This part is the front of a plug-in fan module: air outlet, handle and support for two release levers. Datum: module axis, z = 0 at its back face, z toward the user, y up.

- It enters a 41 mm square bay. Pressed-in earthing fingers leave it 39.5 mm.
- Air arrives through a circle of 18.5 mm radius, cut off at x = ±15.5.
- 2.9 mm thread-forming screws enter at (±16, −16), 8.9 mm deep, and at (16, 16), 6.9 mm deep.
- A 3 mm light pipe with 3.35 mm crush ribs at z = 6.5 to 8.5 comes through at (−16, 16).
- Locating pegs: 1.8 mm, 2 mm long, at (±17.4, −12.6).
- Each lever is 12.2 mm high and rocks on a 1.2 mm rib, 7.2 mm long, at x = ±4.9, z = 44.3. It swings 4.8° inward. At rest, ears spanning 13.7 mm press outward at x = ±18.2, z = 10.8 to 12.8.
- A hook on each lever, 2.6 mm wide at z = 41.4, passes the centre plane and needs a catch. The right lever's hook has its underside at y = −1.7 and its barb reaches down to −2.4; the left one is the same after a half turn about the axis.
- On each side a latch leaf, 13.2 mm wide, stands at x = ±20 from the back to z = 8.3, then steps in to x = ±18.2 and runs on to z = 14 as a tongue 8 mm wide. The lever pushes the tongue inward to release the module, so leaf and tongue need room there.
- Pull 50 N; any plastic V-0; 60 °C; 100,000 a year.

Air and fingers share this front, so the handle is two thin legs that meet in a nose and leave the outlet open above and below. Each leg is 1.8 mm thick and 10 mm high at its root. At its window, 25 N per leg gives only about 3.6 MPa of tension, so PC-ABS V0 is ample.

The collar is 38.8 mm square at the back, inside the fingers. Its outlet changes from a circle of 18.5 mm radius, trimmed to 35.4 mm in height, to a square mouth of about 35.7 mm. At mid-height the side channels narrow it to 30.2 mm at the back and 21.5 mm at the front. They run through to the back, so that the latch leaves can bend in.

The lever ribs rock in pockets at the nose, with 0.2 mm play. Two side windows in the nose are offset by 0.8 mm in height, and the step where they meet catches the hooks. Lips in the side channels stop the levers' ears at x = 18.2.

It is injection moulded. Two slides form the windows, the pockets and the backs of the lips. Screw pilots are 2.45 mm wide and open into the outlet about 9 mm from the back. The light pipe's ribs grip in a 3.1 mm hole.

The model, in CadQuery:

```python
"""Bezel."""

from math import radians, tan

import cadquery as cq

FAN = 40
HOLE_PITCH, HOLE = 32, 3.5
DRAFT = 0.6
DOWEL_AT = (17.4, 12.6)
DOWEL_HOLE = 1.9
CORING_DEPTH = 5  # pockets in the bezel's corners; two take the locating pegs
COLLAR, COLLAR_R, COLLAR_DRAFT, COLLAR_L, FACE_R = 38.8, 3, 1.5, 13, 68
MOUTH, MOUTH_R, RIM_R = 35.4, 1.5, 0.5
BELL = [(18.5, 0), (18.8, 9.5), (25, 9.8)]  # control points of the outlet's flare: radius, height
LEG_X, LEG_ANGLE, LEG_T, LEG_H, CROTCH_R = 15.1, 18.5, 1.9, 10, 2
CHANNEL_H, CHANNEL_RADII, CHANNEL_WALL, BLOCK_RADII = 13.8, (0.3, 1.6), 1.7, (0.6, 3.5)
LIP_X, LIP_Z, LIP_T, LIP_L = 18.2, 10.4, 0.85, 2  # lips in the channels stop the levers' ears outward
NOSE_W, NOSE_END, NOSE_KNEE, HANDLE_R = 10.6, 45.9, 34.5, 0.6
WINDOWS = [(31, 35.5, 5, 0), (39.6, 43.8, 4.4, 0.4)]  # in the leg and in the nose: from, to, height, middle
PIVOT_X, PIVOT_Z = 4.9, 44.3  # ahead of where the fingers press the levers
PIPE_RING_D, PIPE_RING_Z = 4.8, 10.4
PILOT, PIPE_SEAT_D, PIPE_SEAT_Z = 2.45, 3.1, 6.5
LEVER_H = 12.2
LEVER_KNEE_R = 10
KNUCKLE_D, KNUCKLE_H, ROOT_X, PLAY = 1.2, 7.2, 7, 0.2
BIG = 100
CORNER = HOLE_PITCH / 2


def slope(angle):
    return tan(radians(angle))


CORINGS = [(i * x, j * y) for x, y in (DOWEL_AT, DOWEL_AT[::-1]) for i in (-1, 1) for j in (-1, 1)]


def rounded(width, height, radius):
    """A rectangle with round corners."""
    return cq.Sketch().rect(width, height).vertices().fillet(radius)


def turned(part):
    """The same part on the other side of the bezel."""
    return part.rotate((0, 0, 0), (0, 0, 1), 180)


def leg_x(z, out=0):
    """The inside face of a leg at height z, or a face that far outside it."""
    return LEG_X + out - z * slope(LEG_ANGLE)


def wedge(height, draft):
    """A slab of that height at the bezel's back, which thins toward the nose."""
    back, front = height / 2, height / 2 - NOSE_END * slope(draft)
    return (
        cq.Workplane("YZ")
        .polyline([(-back, 0), (back, 0), (front, NOSE_END), (-front, NOSE_END)])
        .close()
        .extrude(FAN, both=True)
    )


def channel(out, height, radii, draft):
    """A bar that follows the right leg; its edges have one radius at the back and another in front."""
    ends = [
        rounded(FAN, height - 2 * z * slope(draft), r).moved(cq.Location(cq.Vector(leg_x(z, out) + FAN / 2, 0, z)))
        for z, r in zip((0, COLLAR_L + 1), radii)
    ]
    return cq.Workplane("XY").placeSketch(*ends).loft(ruled=True)


def channel_block():
    return channel(0, CHANNEL_H + 2 * CHANNEL_WALL, BLOCK_RADII, DRAFT)


def knuckle(play):
    """The round rib on which a lever rocks; with play, its pocket in the nose."""
    r = (KNUCKLE_D + play) / 2
    return (
        cq.Workplane("XZ")
        .moveTo(ROOT_X, PIVOT_Z + r)
        .lineTo(PIVOT_X, PIVOT_Z + r)
        .threePointArc((PIVOT_X - r, PIVOT_Z), (PIVOT_X, PIVOT_Z - r))
        .lineTo(ROOT_X, PIVOT_Z - r)
        .close()
        .extrude((KNUCKLE_H + play) / 2, both=True)
    )


def windows():
    """What the side cores take out of the right leg and the nose. The two windows of the nose meet in steps, behind which the levers hook."""
    cores = knuckle(PLAY)
    for start, end, height, middle in WINDOWS:
        cores = cores.union(
            cq.Workplane("YZ", origin=(0, middle, (start + end) / 2))
            .placeSketch(rounded(height, end - start, PLAY))
            .extrude(FAN, taper=-DRAFT)
        )
    return cores


def bezel_pins():
    """The holes in the bezel's back: screw pilots, the way to the light pipe's seat, and pockets."""
    screws = [(CORNER, CORNER), (CORNER, -CORNER), (-CORNER, -CORNER)]
    pins = cq.Workplane("XY")
    for places, d, depth in (screws, PILOT, BELL[-1][1]), ([(-CORNER, CORNER)], HOLE, PIPE_SEAT_Z), (CORINGS, DOWEL_HOLE, CORING_DEPTH):
        pins = pins.pushPoints(places).circle(d / 2).extrude(depth, taper=DRAFT)
    return pins


block, groove = channel_block(), channel(LEG_T, CHANNEL_H, CHANNEL_RADII, -DRAFT)
knee = (leg_x(NOSE_KNEE, LEG_T), NOSE_KNEE)
right = [(LEG_X, 0), (LEG_X + LEG_T, 0), knee, (NOSE_W / 2, NOSE_END)]
plan = (
    cq.Sketch()
    .polygon([*right, *[(-x, z) for x, z in reversed(right)], (0, LEG_X / slope(LEG_ANGLE)), right[0]])
    .vertices(cq.selectors.NearestToPointSelector((0, NOSE_END, 0)))
    .fillet(CROTCH_R)
    .reset()
    .vertices(cq.selectors.BoxSelector((-BIG, NOSE_KNEE - 1, -1), (BIG, NOSE_KNEE + 1, 1)))
    .fillet(LEVER_KNEE_R)
    .reset()
    .vertices(">Y")
    .fillet(2 * HANDLE_R)
    .reset()
)
handle = (
    cq.Workplane("XZ")
    .placeSketch(plan)
    .extrude(LEG_H, both=True)
    .intersect(wedge(LEG_H, DRAFT))
    .edges()
    .filter(lambda e: abs(e.Center().y) > 1 and e.Center().z > 1)
    .fillet(HANDLE_R)
)

# the outlet: round at the back, square at the rim
mouth = cq.Workplane("XY").placeSketch(rounded(MOUTH, MOUTH, MOUTH_R)).extrude(COLLAR_L + 1, taper=-DRAFT)
outlet = (
    cq.Workplane("XZ")
    .moveTo(0, 0)
    .lineTo(*BELL[0])
    .bezier(BELL)
    .lineTo(BELL[-1][0] + 1, NOSE_END)
    .lineTo(0, NOSE_END)
    .close()
    .revolve(360, (0, 0, 0), (0, 1, 0))
    .intersect(mouth)
    .cut(block)
    .cut(turned(block))
)

bezel = (
    cq.Workplane("XY")
    .placeSketch(rounded(COLLAR, COLLAR, COLLAR_R))
    .extrude(COLLAR_L + 1, taper=COLLAR_DRAFT)
    .intersect(cq.Workplane("YZ", origin=(0, 0, COLLAR_L - FACE_R)).cylinder(BIG, FACE_R))
    .cut(outlet)
    .cut(groove)
    .cut(turned(groove))
    .faces(">Z")
    .edges()
    .fillet(RIM_R)
    .union(handle)
)

# ring round the light pipe's dome
ring = (
    cq.Workplane("XY", origin=(-CORNER, CORNER, PIPE_RING_Z / 2))
    .circle(PIPE_RING_D / 2 + PIPE_RING_Z / 2 * slope(DRAFT))
    .extrude(PIPE_RING_Z / 2, taper=DRAFT)
)
lips = (
    cq.Workplane("XY", origin=(0, 0, LIP_Z))
    .rarray(2 * LIP_X + LIP_T, LEVER_H + 2 * PLAY + CHANNEL_WALL, 2, 2)
    .box(LIP_T, CHANNEL_WALL, LIP_L, centered=(True, True, False))
)
pipe_seat = cq.Workplane("XY", origin=(-CORNER, CORNER, 0)).circle(PIPE_SEAT_D / 2).extrude(BIG)

cores = windows()
result = (
    bezel.union(ring)
    .union(lips)
    .cut(cores)
    .cut(turned(cores))
    .cut(bezel_pins())
    .cut(pipe_seat)
)
```
